Inside the soft thumb tip of a child's prosthetic hand, a stiff part fills the cap, joins it to the steel frame and anchors the pull cord.

Origin at the end joint; X to the tip, Z to the back.
- Cap: its hollow runs from X 6 to 25.2 and is 13.4 mm wide, Z -6.3 to 4.7 at the mouth, with a rounded end. An inner rib at X 17 is 2 mm wide and 0.5 mm high. The cap must stay on in use but peel off for repairs.
- Frame: a channel 7 mm wide in 1 mm sheet, folded within 0.3 mm, open toward the palm, web top at Z 4.6, flanges down to Z -2, ending at X 13.5. A 2.02 mm pin crosses it at X 10.5, Z 0.3.
- A spring leg of 0.5 mm wire lies under the web as far as X 10, nowhere below Z 2.3 inside the cap.
- Cord: 0.8 mm, arriving along X at Z -2.9, 1.65 mm off centre; pull up to 65 N. It is knotted by hand.
- Tip load 13 N. 300 a year.

Rounded outside and notched inside, this piece suits laser-sintered PA12, with only its round holes machined. The 1 mm cord holes sinter narrow and are cleared with a 1 mm drill.

The outside is 0.3 mm a side larger than the cap's hollow, so the cap is stretched on and grips. Only the back is cut away as far as X 13.5, to the web's underside and, beside the steel, to Z 2.4; there the cap spans from the web to the core's sides. A groove 2.6 mm wide at X 17 takes the cap's rib and stops it creeping off.

A channel-shaped recess, open at the back, takes the steel. It has 0.3 mm of play a side: half the fold's 0.3 mm and half of 0.25 mm for the print make 0.275 mm, so with only 0.1 mm a core could bind by 0.18 mm a side. Under the web and at the front end there is none, and the fold can set the frame's holes up to 0.3 mm off its web, while the pin has only 0.04 mm of slack a side in its 2.1 mm hole. So each core is pushed home on its own frame and drilled 1.9 mm through the frame's holes, then taken off and reamed to 2.1 mm.

The web takes the tip load at X 13.5, and the pin, 3 mm behind, keeps the core's rear end from dropping. With the cord slack and 13 N at X 25, the pin bears 13 x 11.5 / 3 = 50 N. On the 4.4 mm of nylon left between the flanges that is 6 MPa, far below the 45 MPa or so at which PA12 yields. The recess is deepened under the web for the spring's leg.

The cord enters through a 1 mm hole and is knotted in a pocket from X 9.5 to 12.5, open toward the palm. There the knot can be tied and reached with the cap off, and the cap covers it afterwards. A second cord hole lies on the other side of the middle.

The part in CadQuery (millimetres):

```python
"""Thumb core."""

import math
import cadquery as cq

THUMB_TIP = 26.5
THUMB_CAP_W = 16
SHEET, BEND_R, CHANNEL_W = 1, 1, 7
FRAME_TOP = 4.6
FRAME_FRONT = 13.5
FRAME_LOW = -2
CORE_PIN = (10.5, 0.3)
LINK_HOLE = 2.1
SIDE_PLAY = 0.3
THUMB_PULP = 1.3
CORD_Y = 1.65
KNOT_X, KNOT_W, KNOT_TOP, KNOT_Z, KNOT_HOLE = (9.5, 12.5), 5.8, -1.7, -2.9, 1
CAP_BASE, CAP_WALL, CAP_STRETCH = 6, 1.3, 0.3
CAP_RIB_X, CAP_RIB_W, CAP_RIB = 17, 2, 0.5
STEEL_LEG = 10


def polar(r, degrees):
    return r * math.cos(math.radians(degrees)), r * math.sin(math.radians(degrees))


def eased(rows, steps, s):
    """The row at s, on curves that pass through the given rows and never overshoot them."""
    rates = [[(v - u) / h for u, v in zip(a, b)] for a, b, h in zip(rows, rows[1:], steps)]
    slopes = [rates[0], *([2 * p * q / (p + q) if p * q > 0 else 0 for p, q in zip(a, b)] for a, b in zip(rates, rates[1:])), rates[-1]]
    k = 0
    while k < len(steps) - 1 and s > steps[k]:
        s, k = s - steps[k], k + 1
    t, h = s / steps[k], steps[k]
    return [(1 + 2 * t) * (1 - t) ** 2 * a + t * (1 - t) ** 2 * h * p + t * t * (3 - 2 * t) * b + t * t * (t - 1) * h * q for a, b, p, q in zip(rows[k], rows[k + 1], slopes[k], slopes[k + 1])]


def row_at(rows, x):
    return eased(rows, [b[0] - a[0] for a, b in zip(rows, rows[1:])], x - rows[0][0])


def evenly(rows, count, apart=math.dist):
    """Rows at even steps along a fine list of rows: a loft through uneven sections bulges."""
    run = [0]
    for a, b in zip(rows, rows[1:]):
        run.append(run[-1] + apart(a, b))
    even = []
    for k in range(count):
        s = run[-1] * k / (count - 1)
        i = min(sum(r <= s for r in run), len(rows) - 1) - 1
        t = (s - run[i]) / (run[i + 1] - run[i])
        even.append([p + (q - p) * t for p, q in zip(rows[i], rows[i + 1])])
    return even


def oval(a, b, n0, n1, count=24):
    """Points round an oval of half sizes a and b. Fullness 2 is an ellipse, 6 nearly square."""
    fine = []
    for turn in range(-90, 271):
        c, s = polar(1, turn)
        n = n1 if c > 0 else n0
        fine.append(polar((abs(c) ** n + abs(s) ** n) ** (-1 / n), turn))
    return [(a * p, b * q) for p, q in evenly(fine, count + 1)[:-1]]


def skin(rings):
    wires = []
    for ring in rings:
        edge = cq.Edge.makeSpline(ring, periodic=True, parameters=list(range(len(ring) + 1)))
        wires.append(cq.Wire.assembleEdges([edge]))
    return cq.Workplane(obj=cq.Solid.makeLoft(wires))


def body(rows, end, count=20):
    """A smooth solid along X through rows, with a domed end of the given depth."""
    fine = []
    for k in range(201):
        x, y0, y1, z0, z1, n0, n1 = row_at(rows, rows[0][0] + (rows[-1][0] - rows[0][0]) * (1 - math.cos(k * math.pi / 200)) / 2)
        a, b = (y1 - y0) / 2, (z1 - z0) / 2
        left = rows[-1][0] - x
        if left < end:
            f = math.sqrt(1 - 0.985 * (1 - left / end) ** 2)
            a, b = a * f, b * f
        fine.append((x, a, b, (y0 + y1) / 2, (z0 + z1) / 2, n0, n1))
    sections = evenly(fine, count, lambda p, q: math.dist(p[:3], q[:3]))
    return skin([[cq.Vector(x, y + p, z + q) for p, q in oval(a, b, *n)] for x, a, b, y, z, *n in sections])


def inset(rows, wall, first, last):
    """The rows of the room behind a wall, from x = first to x = last."""
    rows = [row_at(rows, first), *(r for r in rows if first + 3 < r[0] < last - 3), row_at(rows, last)]
    return [(x, y0 + wall, y1 - wall, z0 + wall, z1 - wall, *n) for x, y0, y1, z0, z1, *n in rows]


def block(x0, x1, y0, y1, z0, z1):
    return (
        cq.Workplane("XY")
        .box(abs(x1 - x0), abs(y1 - y0), abs(z1 - z0), centered=False)
        .translate((min(x0, x1), min(y0, y1), min(z0, z1)))
    )


def arch(half, low, high, r):
    """A bar along X with its two upper edges rounded."""
    return block(0, FRAME_FRONT, -half, half, low, high).edges("|X and >Z").fillet(r)


def channel(top, low, play=0.0):
    """A folded channel."""
    outer = arch(CHANNEL_W / 2 + play, low, top + play, BEND_R + SHEET)
    return outer.cut(arch(CHANNEL_W / 2 - SHEET - play, low, top - SHEET, BEND_R))


def cap_rows():
    tip, w, pulp = THUMB_TIP, THUMB_CAP_W / 2, THUMB_PULP
    return [(CAP_BASE, -w, w, -6.3 - pulp, 6, 3.2, 3.2), (12, -w, w, -6 - pulp, 6, 3, 3), (tip * 0.7, 0.1 - w, w - 0.1, -6.5 - pulp, 5.2, 2.4, 2.4), (tip, -w, w, -8.5, 3.5, 2.2, 2.2)]


def core_body(wall, first):
    return body(inset(cap_rows(), wall, first, THUMB_TIP - wall), end=7 - wall)


def cap_rib(play=0.0):
    """The rib inside a cap, which lies in a groove of the core."""
    _, y0, y1, z0, z1, *_ = row_at(cap_rows(), CAP_RIB_X)
    return (
        cq.Workplane("YZ", origin=(CAP_RIB_X, 0, (z0 + z1) / 2))
        .rect(20, 20)
        .ellipse((y1 - y0) / 2 - CAP_WALL - CAP_RIB, (z1 - z0) / 2 - CAP_WALL - CAP_RIB)
        .extrude(CAP_RIB_W / 2 + play, both=True)
    )


bone = core_body(CAP_WALL - CAP_STRETCH, CAP_BASE).cut(cap_rib(SIDE_PLAY))

# The frame's recess, with play at its sides for a print within 0.25 and a fold within 0.3
bone = bone.cut(channel(FRAME_TOP, FRAME_LOW - 0.1, SIDE_PLAY))
bone = bone.cut(block(0, FRAME_FRONT, -10, 10, FRAME_TOP - SHEET, 10))
for side in (1, -1):
    bone = bone.cut(block(0, FRAME_FRONT, side * (CHANNEL_W / 2 - SHEET), side * 10, 2.4, 10))
bone = bone.cut(block(0, STEEL_LEG + 0.2, -CHANNEL_W / 2, CHANNEL_W / 2, 2, 10))
bone = bone.cut(cq.Workplane("XZ").center(*CORE_PIN).circle(LINK_HOLE / 2).extrude(10, both=True))

# The cord's knot lies in a pocket under the cap, reached by a hole on either side of the middle
bone = bone.cut(block(*KNOT_X, -KNOT_W / 2, KNOT_W / 2, -10, KNOT_TOP))
bone = bone.cut(
    cq.Workplane("YZ")
    .pushPoints([(-CORD_Y, KNOT_Z), (CORD_Y, KNOT_Z)])
    .circle(KNOT_HOLE / 2)
    .extrude(KNOT_X[0])
)

result = bone
```
